A robot's rear panel carries push buttons and a charging inlet. It stands on its lower edge and would give way when someone pushes near the top. Two of these parts prop it against a steel shelf inside.
- Shelf: 4 mm thick, with a 5.5 mm hole, reachable only from above. Its underside is the height datum.
- Panel: 2 mm thick, upright, its inner face 193 mm behind the shelf's hole. It has a 6.6 mm hole 13 mm above the datum, reachable only from outside.
- A fan ends 30 mm below the datum, and a button's nut begins 27 mm above it.
- Load: pushing in the charging plug with 100 N puts up to 160 N on one part, toward the shelf.
- Needed: 800 a year.

A straight prop with one bend does this: a strip of mild steel, laser-cut, folded and zinc-plated. The long leg lies under the shelf and the short one stands against the panel.

The push enters 14.5 mm above the middle of the long leg, so it bends the strip as well as pressing it. At 16 × 3 mm that is 160 × 14.5 / 24 = 97 MPa, and 161 MPa where the nut's hole narrows it, against 235 MPa yield. In 2 mm the narrowed section would pass yield. Buckling is far off, at about 2 kN.

Both screws can be turned from one side only, so each leg has a pressed-in M5 nut in a 6.4 mm hole. The legs end 9 mm past the hole centres. The short one therefore stops 22 mm above the shelf's underside, clear of the button's nut.

The part in CadQuery (millimetres):

```python
"""Panel stay. Takes the push on the buttons and the charging plug from the rear panel to the shelf.

Heights count from the ground: the shelf's underside is at z = 520.
"""

import cadquery as cq

CLINCH = {4: 5.4, 5: 6.4, 6: 8.7}  # holes for self-clinching nuts
STEEL = 3
FRAME_TOP = 520
PANEL_Y = 330
PANEL_T = 2
STAY_W = 16
STAY_SCREW_Y = 135
STAY_SCREW_Z = 533

low, back = FRAME_TOP - STEEL, PANEL_Y - PANEL_T
stay = (
    cq.Workplane("YZ")
    .polyline([
        (STAY_SCREW_Y - 9, low),
        (back, low),
        (back, STAY_SCREW_Z + 9),
        (back - STEEL, STAY_SCREW_Z + 9),
        (back - STEEL, low + STEEL),
        (STAY_SCREW_Y - 9, low + STEEL),
    ])
    .close()
    .extrude(STAY_W / 2, both=True)
)

# each inside radius is one thickness
stay = stay.edges(cq.selectors.NearestToPointSelector((0, back, low))).fillet(2 * STEEL)
stay = stay.edges(cq.selectors.NearestToPointSelector((0, back - STEEL, low + STEEL))).fillet(STEEL)

stay = (
    stay
    .copyWorkplane(cq.Workplane("XY", origin=(0, STAY_SCREW_Y, low)))
    .circle(CLINCH[5] / 2)
    .cutBlind(STEEL)
    .copyWorkplane(cq.Workplane("XZ", origin=(0, back, STAY_SCREW_Z)))
    .circle(CLINCH[5] / 2)
    .cutBlind(STEEL)
)

result = stay
```
